A drone's battery slides forward into a bay from the tail. This part is the lower half of its case. Datum in mm: x from the middle, y toward the tail, z from the ground.

Requirements:
- Hold two stacked lithium cells, each 30 x 50 x 9.5, centred at y = 17.8. The case must not feed a cell fire.
- Slide on the bay's floor at z = 20.3, between walls at x = ±18.35, up to a bulkhead at y = -10.7.
- Stay down under the bay's lips. These reach in to x = ±17, from z = 22.65 to 24, at y = 1 to 13 and 27 to 38.
- Bear 24 N of rearward pull on a latch barb, 7 wide, that rises 1.4 above the floor with its face at y = 44.9.
- Close the upper shell, whose lower edge is at z = 24.15. Its inside is 40.8 wide, and ribs in it end at z = 26.65.
- Find its way in when pushed by feel.
- 50,000 a year.

Fire decides the material: flame-retardant PC-ABS, injection moulded. The cells lie on a 1 mm floor between walls of about 1.15 mm, with 0.6 mm free on each side.

The body is 33.5 mm wide, so it passes between the lips. Along each side a rail reaches out to x = 18.15 and runs under them, with 0.25 mm of air above it and 0.2 beside it. The groove over each rail costs a slide in the mould from either side, since the rim above overhangs it. Rail noses ramp down by 1.2 mm over 3.5, and the tray's own nose is bevelled below and at both sides, so it finds the bay by feel.

The tail ends at y = 44.5, 0.4 mm ahead of the barb. The 24 N press on 7 x 1.4 mm there, only 2.4 MPa, and the floor takes most of it edge-on.

Above the rails the tray widens into a rim that laps 2.5 mm inside the shell, with 0.05 mm a side for adhesive.

CAD program (CadQuery, mm):

```python
"""Battery tray."""

import math
import cadquery as cq

WALL = 1.1
SKIN = 0.9  # wall of the battery's upper shell
DRAFT = math.tan(math.radians(0.8))
SEAM_Y = -10.7
DECK_TOP = 24
TUB = ((21.3, -39.3, 5), (21.3, 49, 8.2))
PACK = ((21.3, -30, 9), TUB[1])
PACK_LEAN, PACK_RAKE = 0.05, 0.09
DECK_Z = 19.2
BAY_Z = DECK_Z + WALL
LIP_Z = 22.65
RAIL_RAMP = (3.5, 1.2)
NOSE_RAMP = (2, 1)
TRAY_X, RAIL_X, TRAY_END, TRAY_FLOOR = 16.75, 18.15, 44.5, 1
PACK_LAP = 2.5
GLUE = 0.1


def both(half):
    """The whole of an outline or a pattern from its left half."""
    return [*half, *((-x, *rest) for x, *rest in reversed(half))]


def outline(corners, inset=0.0, z=0.0):
    """A closed wire through corners (x, y, radius), counter-clockwise, moved inward by inset."""
    points, bends, edges = [cq.Vector(x, y, z) for x, y, _ in corners], [], []
    for k, (_, _, r) in enumerate(corners):
        a = (points[k] - points[k - 1]).normalized()
        b = (points[(k + 1) % len(points)] - points[k]).normalized()
        turn = math.acos(a.dot(b))
        inward = cq.Vector(0, 0, 1).cross(a + b).normalized()
        tip = points[k] + inward * (inset / math.cos(turn / 2))
        r = r - inset if r else 0
        reach = r * math.tan(turn / 2)
        bends.append((tip - a * reach, tip + inward * (r / math.cos(turn / 2) - r), tip + b * reach))
    for k, bend in enumerate(bends):
        if corners[k][2]:
            edges.append(cq.Edge.makeThreePointArc(*bend))
        edges.append(cq.Edge.makeLine(bend[2], bends[(k + 1) % len(bends)][0]))
    return cq.Wire.assembleEdges(edges)


def loft(*sections):
    return cq.Workplane(obj=cq.Solid.makeLoft(list(sections), True))


def stack(corners, *levels):
    """The outline lofted through levels (z, inset): a wall with its draft and chamfers."""
    return loft(*(outline(corners, inset, z) for z, inset in levels))


def across(profile, half=60):
    """A profile (y, z) drawn out along x."""
    return cq.Workplane("YZ").polyline(profile).close().extrude(half, both=True)


def pack(z, under=0.0):
    """The outline of the battery's case at z, leaning in toward its top. under: so far below its skin."""
    (x, y, r), up = PACK[1], z - DECK_TOP
    return outline(both([PACK[0], (x, y - PACK_RAKE * up, r)]), under + up * PACK_LEAN, z)


SKIRT_Z = DECK_TOP + 0.15
RAIL_TOP, RAIL_Y = LIP_Z - 0.25, (SEAM_Y + 2.3, 40)

# it closes the shell, holds the cells and has a rail along each side; its nose is bevelled to find the bay
(run, rise), nose, (y0, y1) = NOSE_RAMP, SEAM_Y + 0.1, RAIL_Y
top, side = SKIRT_Z + PACK_LAP, SKIN + GLUE / 2

tray = stack(
    both([(TRAY_X - rise, nose, 0), (TRAY_X, nose + run, 0), (TRAY_X, TRAY_END, 0.8)]),
    (BAY_Z, 0),
    (SKIRT_Z, -0.05),
)

# the rail's nose is a ramp
ramp_run, ramp_drop = RAIL_RAMP
rails = stack(
    both([(RAIL_X - rise, y0, 0), (RAIL_X, y0 + run, 0), (RAIL_X, y1, 1)]),
    (BAY_Z, 0),
    (RAIL_TOP, 0),
).cut(
    across([
        (y0 - 0.1, RAIL_TOP - ramp_drop),
        (y0 + ramp_run, RAIL_TOP),
        (y0 + ramp_run, SKIRT_Z),
        (y0 - 0.1, SKIRT_Z),
    ])
)
tray = tray.union(rails).cut(
    across([(nose - run, BAY_Z - rise), (nose + 2 * run, BAY_Z - rise), (nose - run, BAY_Z + 2 * rise)])
)

# its rim laps inside the shell, with room for the adhesive
rim = loft(pack(SKIRT_Z, side), pack(top, side)).intersect(
    cq.Workplane(origin=(0, SEAM_Y + side + 0.03, SKIRT_Z - 1))
    .box(60, 70, PACK_LAP + 2, centered=(True, False, False))
)
rim_bore = stack(
    both([(TUB[0][0], SEAM_Y + 0.1, 2.5), (TUB[1][0], TUB[1][1] - 0.3, TUB[1][2])]),
    (SKIRT_Z + WALL, side + 1.15),
    (top + 0.1, side + 1.12),
)
well_x, well_top, well_floor = TRAY_X - WALL - 0.05, SKIRT_Z + 2, BAY_Z + TRAY_FLOOR
well = stack(
    both([(well_x, SEAM_Y + 2.4, 0.6), (well_x, TRAY_END - WALL - 0.05, 0.6)]),
    (well_floor, 0),
    (well_top, -DRAFT * (well_top - well_floor)),
)

result = tray.union(rim).cut(rim_bore).cut(well)
```
